A toy quadcopter's body splits at a level plane 12 mm above the floor. This part is everything above it, with four diagonal arms. Datum: the floor under the body's middle, +x to the nose.

- Rotor axes: 80 mm out. Two bushes each, 3 mm across, at heights 7.3–9.3 and 18–20 mm.
- Motors: 72.5 mm out, cans 7 x 16 mm, shaft down, tail at 22.75 mm; the last 1.5 mm is an end cap, 6.7 mm across. Ribs in the lower shell hold each can's front end, with 0.05 mm of play. The motors lose 1.6 W each, and leads run up beside them.
- The gears accept 7.5 mm between axes, -0.1/+0.15.
- Circuit board: top face at 17.4 mm; 1.4 mm screws at x -17.2 and 27.2, y ±8.2.
- Closing screws, 1.4 mm, from below: 29.5 and 60 mm out on each arm, and at x ±39.5. Those at 29.5 mm also clamp the battery holder, whose four ears lie at heights 11.6–12.6 mm, under the posts.
- Lamps: in each arm a clear lens shines up through two windows, 38.4 mm out and 2.3 mm to either side. It is glued on a 1.6 mm pin, 47.4 mm out, that reaches down to 10.2 mm. Two motor leads and two lamp leads run along each arm.
- Blade guards grip by 2.8 mm square holes, pointing outward at height 12 mm, 10.6–13.4 mm beyond each rotor axis.
- Blades sweep down to 25.5 mm.
- Lift 0.32 N a rotor; falls of 1.5 m.
- Metallic red look. 100,000 a year.

The gears decide this part. Motor and shaft must keep their distance within a quarter of a millimetre, so both sit in this one moulding, and the mould's core forms the motor pocket together with the lower bush seat.

- ABS, injection moulded: tough in falls, and it takes paint. Paint goes on the outside only, with the upper bush seats masked and plugs in the motor pockets, since spray would get in through the cap windows. This leaves the press seats at size.
- Walls are 1.0 mm, to save weight.
- Each motor pocket is 6.92 mm at the can's tail end and widens by 0.7° a side toward its mouth. The can slides in freely and wedges at the end. Alone, this taper would let the pinion, 13 mm below the grip, lean by up to 0.16 mm, which is more than the gears accept. So the lower shell's ribs must hold the can's front end.
- Bush seats are 2.96 mm for 3 mm bushes.
- Motor caps stop at 24 mm, 1.5 mm under the blades. Each has two windows to let heat out and a duct for the leads.
- A 3 mm round peg on each pod grips the guard's square hole on four lines. A rib ties it to the bearing tube, because guards pass their knocks to it.
- Board and closing screws form their thread in posts hung from the roof.

The model, in build123d:

```python
"""Upper shell."""

import math
from functools import cache
from itertools import accumulate
from build123d import *

DRAFT = 1.0
PRESS = 0.05  # on the diameter of a press fit
LEAD = 0.3  # lead-in of bores and spigots
WALL, LOWER_WALL = 1.0, 1.15
PARTING = 12.0
ROTOR_R = 80.0  # middle to rotor axis
ARMS = (45, 315, 225, 135)  # front left, front right, rear right, rear left
BODY_RIM = [(-45.3, 0), (-45.2, 4.5), (-44.7, 8.4), (-43.6, 10.4), (-41.5, 11.6), (-37, 13.2), (-30, 15.2), (-20, 17.1), (-10, 18.2), (0, 18.5),
            (10, 18.3), (20, 17.4), (30, 15.8), (38, 14), (43, 12.7), (45.2, 11.5), (46.3, 9.3), (46.8, 5), (47, 0)]
BODY_LENGTH, BODY_WIDTH = BODY_RIM[-1][0] - BODY_RIM[0][0], 2 * max(y for x, y in BODY_RIM)
BACK_ROWS = [(0, 0, PARTING), (0.2, 0.4, 17), (0.6, 2.4, 22.5), (3, 6, 23), (14, 10, 23.5), (32, 15.5, 23.6)]
BACK_SAG, BACK_LEVEL = 0.2, 15  # the back falls by this share toward both ends, from its level middle on
BELLY = 1.5
PANEL = [(-41.5, 0), (-41.3, 4.5), (-40, 7.6), (-36, 9.2), (-25, 11.2), (-12, 12.3), (0, 12.6), (12, 12.2), (24, 10.9), (33, 9.2), (36.3, 7.6), (37.4, 4.5), (37.7, 0)]
PANEL_RISE = 0.4
VENT_X, VENT_Y, VENT = (-4.5, -1.8, 0.9), 15.6, (1.0, 2.2)
ARM_ROOT, ARM_TIP = (12, 9.9, 19.2), (76, 5.8, 15.7)  # along the arm, half width, top
ARM_BOTTOM = 7.8
STRIPES, STRIPE_SLANT, STRIPE = (50.2, 54.4), 26, (0.9, 0.3)  # two grooves mark the rear arms
BLEND, POD_BLEND = 2.0, 3.0  # of the arms into the body, and into the pods
POD_R, POD_TOP, POD_EDGE = 10.5, 16.4, 3.2
BOWL_R = 8.6
PEG_D, PEG_END = 3.0, 13.4
CAP_R, CAP_TOP = 4.6, 24.0
TUBE_R, TUBE_TOP = 2.5, 20.0
MODULE = 0.3
PINION_TEETH = 10
WHEEL_TEETH = 40
CENTRES = MODULE * (PINION_TEETH + WHEEL_TEETH) / 2
MOTOR_R = ROTOR_R - CENTRES  # middle to motor axis
MOTOR_D = 7.0
MOTOR_TAIL, MOTOR_CAP = CAP_TOP - 1.25, 1.5
SLEEVE_END = 10.0
POCKET_DRAFT = 0.7
DUCT_W, DUCT_R = 1.8, 4.9  # the leads' way down beside the motor
SHAFT_Z = 3.8
BUSH_SEAT = 2.96
BUSH_L = 2.0
END_PLAY = 0.1
WHEEL_HUB_L = 3.4
TUBE_END = SHAFT_Z + WHEEL_HUB_L + END_PLAY
SMALL = (1.4, 1.1, 1.6, 3.2)
SHORT_SCREW = 4.0
SPIGOT = 0.6
FLOOR = BELLY + LOWER_WALL
ARM_SCREW_R, ROOT_SCREW_R, END_SCREW_X = 60.0, 29.5, 39.5
POST_D = 3.2
BOARD_T = 0.8
BOARD_Z = 17.4
BOARD_HOLES = [(x, y) for x in (-17.2, 27.2) for y in (-8.2, 8.2)]
BATTERY = (42.0, 25.0, 8.0)
SWELL = 0.95
COMBS, COMB_T, COMB_SLOT = [(34.5, 4.9), (55.5, 3.5)], 0.8, 1.2  # ribs that hold the leads: along the arm, and each slot's place across it
LIGHT_R, LIGHT_Y, LIGHT = 38.4, 2.3, (2.4, 1.9)  # the two windows on each arm
LENS_PIN_R, LENS_PIN_D, LENS_PIN_Z = 47.4, 1.6, (10.2, 13.0)


def polar(r, angle):
    return r * math.cos(math.radians(angle)), r * math.sin(math.radians(angle))


def all_round(half, about):
    """The closed outline of which half is given, mirrored about "x" or "y"."""
    return [*half, *((x, -y) if about == "x" else (-x, y) for x, y in half[-2:0:-1])]


def spacing(points):
    return [0, *accumulate(math.dist(a[:2], b[:2]) ** 0.8 for a, b in zip(points, [*points[1:], points[0]]))]


def inward(points, k):
    """Unit vector into a clockwise outline at its point k."""
    a, b, c = (Vector(*points[(k + i) % len(points)]) for i in (-1, 0, 1))
    along = (b - a).normalized() * (c - b).length + (c - b).normalized() * (b - a).length
    return Vector(along.Y, -along.X, 0).normalized()


def skin(net, wall=0.0, flank=1.0):
    """A solid lofted through closed contours, from the rim to a flat crown, or the same lying deeper by wall (flank times as much at the rim)."""
    rim, crown, wires = net[0], net[-1], []
    for contour in net:
        points = []
        for k, (p, a, b) in enumerate(zip(contour, rim, crown)):
            run, rise = math.dist(p[:2], a[:2]) / math.dist(b[:2], a[:2]), (p[2] - a[2]) / abs(b[2] - a[2])
            points.append(Vector(*p) + (inward(rim, k) * flank * (1 - run) - Vector(0, 0, rise)) * wall)
        wires.append(Wire([Edge.make_spline(points, periodic=True, parameters=spacing(rim))]))
    return Solid.make_loft(wires)


def even(pulls, count=20):
    """Rows at even steps along the Bezier curve of these control rows: a loft through uneven contours bulges."""
    curve = Edge.make_bezier(*pulls)
    return [tuple(curve @ (k / (count - 1))) for k in range(count)]


def body_net(rows, sag=0.0):
    middle, net = (BODY_RIM[0][0] + BODY_RIM[-1][0]) / 2, []
    for ends, sides, z in even(rows):
        plan = [(middle + (x - middle) * (1 - 2 * ends / BODY_LENGTH), y * (1 - 2 * sides / BODY_WIDTH)) for x, y in all_round(BODY_RIM, "x")]
        fall = lambda x: sag * (max(abs(x - middle) - BACK_LEVEL, 0) / (BODY_LENGTH / 2 - BACK_LEVEL)) ** 2
        net.append([(x, y, PARTING + (z - PARTING) * (1 - fall(x))) for x, y in plan])
    return net


def arm_loft(up, wall=0.0):
    """The upper (a full arch) or lower (flat-bottomed) half of an arm along +x."""
    wires = []
    for x, half, top in (ARM_ROOT, ARM_TIP):
        w, h = half - wall, (top - wall if up else ARM_BOTTOM + wall) - PARTING
        at = lambda y, z: Vector(x, y, PARTING + z)
        if up:
            edges = [Edge.make_bezier(at(w, 0), at(w - 0.2, 0.62 * h), at(0.72 * w, 1.12 * h), at(0, 1.14 * h), at(-0.72 * w, 1.12 * h), at(0.2 - w, 0.62 * h), at(-w, 0))]
        else:
            flat = half - 3.2 - wall / 4
            edges = [Edge.make_bezier(at(w, 0), at(w - 0.15, 0.6 * h), at((w + flat) / 2 + 0.2, h), at(flat, h)), Edge.make_line(at(flat, h), at(-flat, h)),
                     Edge.make_bezier(at(-flat, h), at(-(w + flat) / 2 - 0.2, h), at(0.15 - w, 0.6 * h), at(-w, 0))]
        wires.append(Wire([*edges, Edge.make_line(at(-w, 0), at(w, 0))]))
    return Solid.make_loft(wires, ruled=True)


def cone(d0, d1, z0, z1, at=(0, 0)):
    """A drafted post or pin, d0 across at z0 and d1 at z1."""
    plane = Plane((*at, z0), z_dir=(0, 0, z1 - z0))
    return Solid.make_cylinder(d0 / 2, abs(z1 - z0), plane) if d0 == d1 else Solid.make_cone(d0 / 2, d1 / 2, abs(z1 - z0), plane)


def post(d, tip, root, at=(0, 0), draft=DRAFT):
    """A round post, d across at the height of its tip, that widens toward its root."""
    return cone(d, d + 2 * abs(root - tip) * math.tan(math.radians(draft)), tip, root, at)


def pilot(d, mouth, floor, at):
    """A drafted hole, d across where a screw forms its thread."""
    return cone(d + 0.05, d + 0.05 - abs(floor - mouth) / 50, mouth, floor, at)


def rib(length, width, tip, root, at=(0, 0), angle=0, draft=DRAFT):
    """A rectangular rib, length x width at the height of its tip, that widens toward its root."""
    grow = 2 * abs(root - tip) * math.tan(math.radians(draft))
    corners = [[(sx * (length + more) / 2, sy * (width + more) / 2, z) for sx, sy in ((1, 1), (-1, 1), (-1, -1), (1, -1))] for z, more in ((tip, 0), (root, grow))]
    sides = [[corners[0][k - 1], corners[0][k], corners[1][k], corners[1][k - 1]] for k in range(4)]
    return Pos(*at) * Rot(0, 0, angle) * Solid(Shell([Face(Wire.make_polygon(p)) for p in (*corners, *sides)])).fix()


def turned(profile, rounds=(), at=(0, 0)):
    """A solid of revolution about z from (radius, z) corners; rounds: (corner's number, radius)."""
    face = Face(Wire.make_polygon([(r, 0, z) for r, z in profile]))
    for k, radius in rounds:
        face = face.fillet_2d(radius, [min(face.vertices(), key=lambda v: math.dist((v.X, v.Z), profile[k]))])
    return Pos(*at) * Solid.revolve(face, 360, Axis.Z)


def block(xs, ys, zs):
    (x0, x1), (y0, y1), (z0, z1) = sorted(xs), sorted(ys), sorted(zs)
    return Solid.make_box(x1 - x0, y1 - y0, z1 - z0, Plane((x0, y0, z0)))


def both(size):
    return -size / 2, size / 2


def lead_in(d, z, way, at=(0, 0)):
    """The chamfer at the mouth of a bore that goes from z the given way."""
    return cone(d + 2 * LEAD, d - 2 * LEAD, z, z + 2 * way * LEAD, at)


def on_arms(*shapes):
    return [Rot(0, 0, angle) * shape for angle in ARMS for shape in shapes]


@cache
def back(wall=0.0):
    return skin(body_net(BACK_ROWS, BACK_SAG), wall)


def pod(wall=0.0):
    """The upper half of a gear pod, about its rotor's axis."""
    return turned([(0, PARTING), (POD_R - wall, PARTING), (POD_R - 0.5 - wall, POD_TOP - 0.4 - wall), (0, POD_TOP - wall)], [(2, POD_EDGE - wall)])


def bowl(wall=0.0):
    """Its lower half."""
    return turned([(0, PARTING), (POD_R - wall, PARTING), (POD_R - 0.2 - 1.05 * wall, 9), (BOWL_R - 0.4 - 0.85 * wall, BELLY + wall), (0, BELLY + wall)], [(2, 8), (3, 2 - wall)])


def arm_and_pod(up, wall=0.0):
    with BuildPart() as arm:
        add(arm_loft(up, wall))
        add(Pos(ROTOR_R, 0) * (pod if up else bowl)(wall))
        if not wall:
            fillet(arm.edges(Select.NEW).filter_by(lambda e: abs(e.center().Z - PARTING) > 0.1), POD_BLEND)
    return arm.part


@cache
def upper_body(wall=0.0):
    """Back, arms and pods above the parting; with wall, the same lying deeper by so much."""
    with BuildPart() as upper:
        add(back(wall))
        add(on_arms(arm_and_pod(True, wall)))
        if not wall:
            fillet(upper.edges(Select.NEW).filter_by(lambda e: e.bounding_box().max.Z > PARTING + 1), BLEND)
    return upper.part


ROTOR, MOTOR = (ROTOR_R, 0), (MOTOR_R, 0)
END_SCREWS = [(END_SCREW_X, 0), (-END_SCREW_X, 0)]
ARM_SCREWS = [polar(ARM_SCREW_R, a) for a in ARMS]
ROOT_SCREWS = [polar(ROOT_SCREW_R, a) for a in ARMS]
ROOF_Z = FLOOR + BATTERY[2] + SWELL  # underside of the battery holder's roof and ears


def peg(d=PEG_D):
    """The peg that carries a guard, at the tip of a pod: all of it belongs to the upper shell."""
    root = POD_R - 2.2
    return Pos(ROTOR_R, 0, PARTING) * Rot(0, 90, 0) * turned([(0, root), (d / 2, root), (d / 2, PEG_END), (0, PEG_END)], [(2, 0.8)])


def gusset(angle):
    side = Face(Wire.make_polygon([(x, -WALL / 2, POD_TOP + z) for x, z in ((1, -0.8), (6, -0.8), (6, -0.3), (2, 2.4), (1, 2.4))]))
    return Pos(*ROTOR) * Rot(0, 0, angle) * Solid.extrude(side, (0, WALL, 0))


def cap_windows():
    """Each motor cap has two cooling windows."""
    return on_arms(*(Pos(*MOTOR) * Rot(0, 0, 180 + s * 68) * block((2.6, 6), both(2.0), (CAP_TOP - 2.8, CAP_TOP + 1)) for s in (1, -1)))


def upper_openings():
    """Lamp windows, side vents and the caps' windows."""
    lights = [block((LIGHT_R - LIGHT[0] / 2, LIGHT_R + LIGHT[0] / 2), (s * LIGHT_Y - LIGHT[1] / 2, s * LIGHT_Y + LIGHT[1] / 2), (PARTING + 3.5, CAP_TOP)) for s in (1, -1)]
    vents = [Pos(x, s * VENT_Y) * Rot(0, 0, s * 15) * block(both(VENT[0]), both(VENT[1]), (PARTING + 2, CAP_TOP)) for x in VENT_X for s in (1, -1)]
    return [*on_arms(*lights), *vents, *cap_windows()]


def upper_bores():
    """Motor pockets with their lead ducts, and the shaft bores up to the upper bush."""
    grip, seat = (MOTOR_D - 1.6 * PRESS) / 2, BUSH_SEAT
    pocket = lambda z: (grip + (MOTOR_TAIL - MOTOR_CAP - z) * math.tan(math.radians(POCKET_DRAFT)), z)  # wedges on the end of the can; the lower shell's ribs hold the other end
    motor = turned([(0, SLEEVE_END), (pocket(SLEEVE_END)[0] + LEAD, SLEEVE_END), pocket(SLEEVE_END + LEAD), pocket(MOTOR_TAIL), (0, MOTOR_TAIL)], at=MOTOR)
    duct = rib(3, DUCT_W, MOTOR_TAIL, SLEEVE_END - 1, (MOTOR_R - DUCT_R + 1.5, 0))
    shaft = turned([(0, TUBE_END), (seat / 2 + LEAD, TUBE_END), (seat / 2, TUBE_END + LEAD), (seat / 2, TUBE_END + BUSH_L), (1.15, TUBE_END + BUSH_L), (1.0, TUBE_TOP - BUSH_L), (0, TUBE_TOP - BUSH_L)], at=ROTOR)
    return on_arms(motor, duct, shaft)


@cache
def make_upper_shell():
    with BuildPart() as panel:
        with BuildSketch(Plane.XY.offset(PARTING + 3)):
            with BuildLine():
                Spline(*all_round(PANEL, "x"), periodic=True)
            make_face()
        extrude(amount=CAP_TOP)
        add(Pos(0, 0, PANEL_RISE) * back(), mode=Mode.INTERSECT)
    with BuildPart() as stripes:
        for r in STRIPES:
            slant = Pos(r, 0) * Rot(0, 0, STRIPE_SLANT)
            floor = arm_loft(True, STRIPE[1]).intersect(slant * Face.make_rect(60, 60, Plane.YZ)).faces()[0]
            add((slant * block(both(STRIPE[0]), both(24), (PARTING + 2, CAP_TOP))).cut(Pos(-1, 0) * Solid.extrude(floor, (2, 0, 0))))
    with BuildPart() as backing:  # keeps the wall under the stripes
        add(arm_loft(True, WALL / 2))
        add(Pos(sum(STRIPES) / 2, 0) * Rot(0, 0, STRIPE_SLANT) * block(both(6.4), both(24), (PARTING + 1, CAP_TOP)), mode=Mode.INTERSECT)
        add(arm_loft(True, WALL + STRIPE[1]), mode=Mode.SUBTRACT)
    with BuildPart() as hung_posts:
        add([post(POST_D, BOARD_Z, CAP_TOP, at) for at in BOARD_HOLES])
        add([post(POST_D, PARTING - SPIGOT, CAP_TOP, at) for at in END_SCREWS])
        add(back(WALL / 2).fuse(block(both(2 * END_SCREW_X + 5), both(5), (PARTING - 1, PARTING + 1))), mode=Mode.INTERSECT)
    with BuildPart() as arm_ribs:
        for r, across in COMBS:
            add(rib(COMB_T, 2 * ARM_ROOT[1], PARTING + 0.3, CAP_TOP, (r, 0), draft=0.5))
            add([rib(2, COMB_SLOT - 0.04, PARTING + 2.2, PARTING, (r, y)) for y in both(2 * across)], mode=Mode.SUBTRACT)
        add(post(LENS_PIN_D, LENS_PIN_Z[1], CAP_TOP, (LENS_PIN_R, 0)))
        add(arm_loft(True, WALL / 2), mode=Mode.INTERSECT)
        add(turned([(0, LENS_PIN_Z[0]), (LENS_PIN_D / 2, LENS_PIN_Z[0]), (LENS_PIN_D / 2, LENS_PIN_Z[1]), (0, LENS_PIN_Z[1])], [(1, LEAD)], (LENS_PIN_R, 0)))
    with BuildPart() as peg_root:  # ties a peg to the pod's roof and to the bearing tube
        add([block((POD_R - 2.2, POD_R), both(PEG_D), (PARTING, POD_TOP)), rib(POD_R - TUBE_R, COMB_T, PARTING, POD_TOP, ((POD_R + TUBE_R) / 2 - 0.5, 0))])
        add(pod(WALL / 2), mode=Mode.INTERSECT)
    with BuildPart() as shell:
        add(upper_body())
        add(panel.part)
        add([right := Rot(0, 0, ARMS[2]) * stripes.part, right.mirror(Plane.XZ)], mode=Mode.SUBTRACT)
        # motor caps, lead ducts and bearing tubes
        cap = turned([(0, PARTING + 1), (CAP_R + 0.4, PARTING + 1), (CAP_R, CAP_TOP), (0, CAP_TOP)], [(2, 0.9)], MOTOR)
        duct = rib(3, DUCT_W + 2 * WALL, CAP_TOP - 0.2, PARTING + 1, (MOTOR_R - DUCT_R - WALL + 1.5, 0))
        web = rib(3, 3, TUBE_TOP - 0.6, PARTING + 1, (ROTOR_R - 2.6, 0))
        add(on_arms(cap, duct, web, post(2 * TUBE_R, TUBE_TOP, PARTING + 1, ROTOR), *map(gusset, (0, 90, 270))))
        add(upper_body(WALL), mode=Mode.SUBTRACT)
        add(on_arms(Pos(*ROTOR) * peg_root.part + peg(), *arm_ribs.solids()))
        # motor sleeves, lower tubes and screw posts
        add(on_arms(post(MOTOR_D + 2.2, SLEEVE_END, POD_TOP, MOTOR, 0.7), post(2 * TUBE_R - 0.2, TUBE_END, POD_TOP - 0.5, ROTOR, 0.7), rib(3, 2.6, SLEEVE_END + 0.5, POD_TOP - 0.5, (ROTOR_R - 2.6, 0))))
        add([hung_posts.part, right := Rot(0, 0, ARMS[2]) * backing.part, right.mirror(Plane.XZ)])
        add([post(POST_D, PARTING - SPIGOT, 16.0, at) for at in ARM_SCREWS] + [post(POST_D, ROOF_Z + WALL, 17.7, at) for at in ROOT_SCREWS])
        add(upper_bores(), mode=Mode.SUBTRACT)
        add(on_arms(cone(BUSH_SEAT, BUSH_SEAT, TUBE_TOP - BUSH_L, TUBE_TOP, ROTOR), lead_in(BUSH_SEAT, TUBE_TOP, -1, ROTOR)), mode=Mode.SUBTRACT)
        for places, roof in ((ARM_SCREWS, 15.6), (ROOT_SCREWS, 17.1), (END_SCREWS, 19.8)):  # cored up to the wall
            add([pilot(SMALL[1], PARTING - SPIGOT, roof, at) for at in places], mode=Mode.SUBTRACT)
        add([cone(SMALL[1], SMALL[1], BOARD_Z, BOARD_Z - BOARD_T + SHORT_SCREW + 0.5, at) for at in BOARD_HOLES], mode=Mode.SUBTRACT)
        add(upper_openings(), mode=Mode.SUBTRACT)
    return shell.part


result = make_upper_shell()
```
